- Catches melt water under a refrigerator's cooling coil and holds it while a hot pipe dries it.
- Datum: the machine bay's flat steel floor, at the tray's centre.
- Hot pipe: 6 mm in diameter, about 70 °C, laid in five passes with its centre 11 mm above the floor. It covers x = ±163 and y = -74 to 52, and must lie in the water without touching the tray.
- Drain outlet: at x = -110, y = -65, 74 mm above the floor.
- Neighbours: a pipe at x = -236, the compressor's plate at x = 360, bay walls at y = -145 and 134.
- Two clips on the floor hold the long edges down, 52 mm up. They are 40 mm wide, at x = 0, and their uprights stand at y = ±108.
- It must hold at least 3 litres, as a thaw can bring water faster than it dries.
- Warm, always wet; the table is rolled about when full. 1,200 a year.

Standing water and a 70 °C pipe suit polypropylene, which neither rusts nor softens there. At 1,200 a year a vacuum-forming tool is far cheaper than an injection mould for a piece this long.

The mouth is 400 × 200 mm and the depth 50 mm. That holds about 395 × 195 × 50 = 3.9 litres, a little less for the round corners. It takes in the whole pipe loop and the drain outlet, and the edge stays 22 mm below that outlet.

The floor is about 2 mm thick, so the pipe runs 6 mm above it. The water reaches the pipe once about 0.4 litres have run in; less than that dries more slowly, in the warm air under the pipe. Forming asks for sloping walls and round shapes: the sides lean 6°, the upright corners start at a 20 mm radius, and the floor's edge has 5 mm.

A flat rim, 7 mm wide at the ends and 12 mm along the sides, makes the outside 414 × 224 mm. It stiffens the mouth and gives the clips an edge to hold.

The clips hold the tray endways too. Each stands in a notch at the middle of a long side, 42 mm long and 5 mm deep, which leaves the tray 1 mm of play each way. Under a plain rim nothing stops it: when the table is rolled about, it can slide 29 mm to the pipe at x = -236, or 33 mm the other way until its end wall touches the hot pipe. The sides need the 12 mm because the clips' uprights stand 8 mm out from the mouth, where a 7 mm rim doesn't reach them.

CAD program (FreeCAD, mm):

```python
"""Evaporation tray, drawn mouth down: z = 0 is its upper edge, which lies 52 mm above the bay's floor in use."""

from math import cos, radians, tan
import FreeCAD as App
import Part
from FreeCAD import Vector

PLASTIC = 2
TRAY = (400, 200, 50, 20, 6)
RIM = (7, 12)  # its width at the ends and along the sides
NOTCH = (42, 5)  # length and depth; one fits round each clip and holds the tray endways


def plug(length, width, depth, corner, draft, grow=0):
    """The inside of a formed pan, or its outside if grown by the wall."""
    side = grow / cos(radians(draft))
    height = depth + grow
    # the corners' axes are upright, so both outlines are offsets of one rectangle
    x = length / 2 - corner
    y = width / 2 - corner
    core = Part.makePolygon([
        Vector(-x, -y, 0),
        Vector(x, -y, 0),
        Vector(x, y, 0),
        Vector(-x, y, 0),
        Vector(-x, -y, 0),
    ])
    bottom = core.makeOffset2D(corner + side)
    top = core.makeOffset2D(corner + side - height * tan(radians(draft)))
    top.translate(Vector(0, 0, height))
    body = Part.makeLoft([bottom, top], True, True)
    top_edges = [e for e in body.Edges if e.BoundBox.ZMin > height - 0.1]
    return body.makeFillet(5 + grow, top_edges)


size = TRAY
rim = (size[0] + 2 * RIM[0], size[1] + 2 * RIM[1])
notches = [
    Part.makeBox(
        NOTCH[0], 2 * NOTCH[1], 3 * PLASTIC,
        Vector(-NOTCH[0] / 2, y - NOTCH[1], -1.5 * PLASTIC),
    )
    for y in (-rim[1] / 2, rim[1] / 2)
]

tray = Part.makeBox(rim[0], rim[1], PLASTIC, Vector(-rim[0] / 2, -rim[1] / 2, 0))
tray = tray.fuse(plug(*size, PLASTIC)).removeSplitter()

# the edges where the pan's wall meets the rim's underside, which is drawn uppermost
rim_corner = [
    e for e in tray.Edges
    if abs(e.CenterOfMass.x) < rim[0] / 2 - 1
    and abs(e.CenterOfMass.y) < rim[1] / 2 - 1
    and abs(e.CenterOfMass.z - PLASTIC) < 0.1
]

result = tray.makeFillet(PLASTIC, rim_corner).cut(plug(*size))
for notch in notches:
    result = result.cut(notch)

Part.show(result)
```
